We need the front cross member of a display figure's base frame, two a year. It goes under two steel rails, 38.1 mm wide, whose centres lie 110 mm to either side of the middle. Their undersides are 39 mm above the floor.

Measured from the middle, it carries an M10 levelling foot at ±179 mm and a threaded M20 x 1.5 sleeve for a floor anchor at ±146 mm, all on one line. Both are turned to suit the hall floor, and must stand upright in the finished frame. As the figure tips, or somebody steps on the nose, one foot may carry 1,000 N.

The painted cover leaves 376 mm across at rail height, and its nose is 28 mm ahead of the line of the feet.

The feet sit outside the rails, so this is a short cantilever at each end. I saw it from 50.8 x 12.7 mm flat bar, 375 mm long, which just goes between the cover's sides.

The weakest section is at the anchor thread, 33 mm inboard of the foot. There 1,000 N makes 33 Nm on 828 mm³, or 40 MPa, so strength doesn't set the thickness. The threads do: 12.7 mm gives about eight turns to both the M10 and the M20 x 1.5, which keeps feet and sleeves from rocking.

All four holes are drilled and tapped after welding, so that weld pull can't tilt them. The foot's thread leaves only 3.5 mm of steel to the bar's end. I accept that because the foot's load runs along the thread. Mild steel welds easily to the rails.

CAD program (CadQuery, mm):

```python
"""Nose bar. Lies under the rails, as wide as the cover allows. Each end is tapped M10 for a foot, and M20 x 1.5 for an anchor sleeve."""

import cadquery as cq

CROSS_BAR_W = 50.8
CROSS_BAR_T = 12.7
FOOT_BAR_L = 375
FOOT_Y, ANCHOR_Y = 179, 146
ANCHOR_THREAD = 20

result = (
    cq.Workplane("XY")
    .box(CROSS_BAR_W, FOOT_BAR_L, CROSS_BAR_T, centered=(True, True, False))
    .faces(">Z")
    .workplane(origin=(0, 0, 0))
    .pushPoints([(0, -FOOT_Y), (0, FOOT_Y)])
    .hole(10)
    .pushPoints([(0, -ANCHOR_Y), (0, ANCHOR_Y)])
    .hole(ANCHOR_THREAD)
)
```
